This is the centre of a driven robot wheel, 100 mm across its tread. The tread is a rubber strip 8 mm thick and 45 mm wide, wrapped round so that its ends meet; those ends try to lift as the wheel turns. The axle is 15.95 mm in diameter, with a key 5 mm wide and 20 mm long whose top lies 10 mm from the axis. Neighbours on the axle, up to 34 mm across near the hub, leave 27 mm between them. With half the robot's weight on one wheel, the grip limits the torque to 15 N m. The robot is close to its mass limit and uses six of these.

The hub is round, keyed and wanted light, so it is turned from 6061-T6 bar and then broached, drilled and tapped.

The outside is 83.9 mm, which leaves 0.05 mm for glue under the tread. The rim is 45 mm wide to carry the whole strip. Dishes 78 mm across and 9 mm deep on both sides bring the middle down to the 27 mm that the axle allows, and leave room for the neighbours inside the rim.

Six 23 mm holes on a 25.5 mm radius take out more weight. The ribs between them are 2.5 mm wide at the waist. At 15 N m each carries 15/0.0255/6 = 98 N, a shear of 1.5 MPa.

Glue alone might let the strip's ends lift, so two M4 screws hold each end, 14 degrees from the joint. Their tapped holes open into a lightening hole after about 7.5 mm, nearly two diameters of thread.

The bore is 16 mm, so the hub slides on. The keyway's floor clears the key by 0.3 mm.

The part in build123d (millimetres):

```python
"""Wheel hub."""

import math
from build123d import *

SHAFT_D = 15
KEY = 5
KEY_TOP = 9.8
LEAD_IN = 0.5
BORE_LEAD = 0.4
WHEEL_D, WHEEL_W, TREAD_T, GLUE_GAP = 100, 45, 8, 0.05
TREAD_SCREW_L, TREAD_SINK, BUTT = 14, 3, 270  # M4 screws hold both ends of each tread, their heads drawn into the rubber
WHEEL_SCREWS = [(BUTT + side * 14, z) for side in (-1, 1) for z in (15, 30)]  # angle, and place across the rim
AXLE_D = 16
AXLE_KEY_TOP = 10.3
HUB_DISH_D, HUB_DISH, HUB_HOLES, HUB_HOLE_D, HUB_HOLE_R = 78, 9, 6, 23, 25.5
X = Vector(1, 0, 0)
Z = Vector(0, 0, 1)
UP = (Align.CENTER, Align.CENTER, Align.MIN)
DOWN = (Align.CENTER, Align.CENTER, Align.MAX)


def lead_in(d, *levels):
    """Chamfers the mouths of the bores of this diameter; levels: only those at these heights."""
    mouths = [e for e in edges().filter_by(GeomType.CIRCLE) if abs(2 * e.radius - d) < 0.001 and (not levels or any(abs(e.arc_center.Z - z) < 0.001
        for z in levels))]
    if mouths:
        chamfer(mouths, BORE_LEAD)


def half_section(steps, bore=0, lead=LEAD_IN):
    """Half the section of a turned piece. steps: (diameter, length) from z = 0 up; outer edges are chamfered, as far as their step is high."""
    points, z = [(bore / 2, 0)], 0
    for k, (d, length) in enumerate(steps):
        before, after = steps[k - 1][0] if k else 0, steps[k + 1][0] if k + 1 < len(steps) else 0
        first, last = [min(lead, (d - other) / 2) for other in (before, after)]
        points += [(d / 2 - first, z), (d / 2, z + first)] if first > 0.1 else [(d / 2, z)]
        z += length
        points += [(d / 2, z - last), (d / 2 - last, z)] if last > 0.1 else [(d / 2, z)]
    points.append((bore / 2, z))
    return [p for p, following in zip(points, points[1:] + points[:1]) if math.dist(p, following) > 0.001]


def section_of(points):
    with BuildSketch(Plane.XZ) as section:
        Polygon(*points, align=None)
    return section.sketch


def cut_keyed_bore(d=SHAFT_D, width=KEY, top=KEY_TOP):
    Cylinder(d / 2, 200, mode=Mode.SUBTRACT)
    lead_in(d)
    Box(top, width, 200, align=(Align.MIN, Align.CENTER, Align.CENTER), mode=Mode.SUBTRACT)


def cut_radial_holes(places, r, d, depth):
    """Holes toward the z axis, from the radius r. places: (angle, z)."""
    with Locations(*[Rot(0, 0, angle) * Plane((r, 0, z), Z, X).location for angle, z in places]):
        Cylinder(d / 2, depth, align=DOWN, mode=Mode.SUBTRACT)


TREAD_THREAD = TREAD_SCREW_L - TREAD_T + TREAD_SINK + 3
HUB_D = WHEEL_D - 2 * (TREAD_T + GLUE_GAP)
d = HUB_D
width = WHEEL_W
dish_d = HUB_DISH_D
dishes = (HUB_DISH, HUB_DISH)
holes = HUB_HOLES
hole_d = HUB_HOLE_D
hole_r = HUB_HOLE_R
bore = AXLE_D
key_top = AXLE_KEY_TOP
screws = WHEEL_SCREWS

with BuildPart() as wheel:
    revolve(section_of(half_section([(d, width)])), Axis.Z)
    for z, deep in zip((0, width), dishes):
        if deep:
            with Locations((0, 0, z)):
                Cylinder(dish_d / 2, 2 * deep, mode=Mode.SUBTRACT)
    with PolarLocations(hole_r, holes, 180 / holes):
        Cylinder(hole_d / 2, width, align=UP, mode=Mode.SUBTRACT)
    cut_keyed_bore(bore, KEY, key_top)
    cut_radial_holes(screws, d / 2, 4, TREAD_THREAD)
    cut_radial_holes(screws, d / 2, 3.3, TREAD_THREAD + 3)

result = wheel.part
```
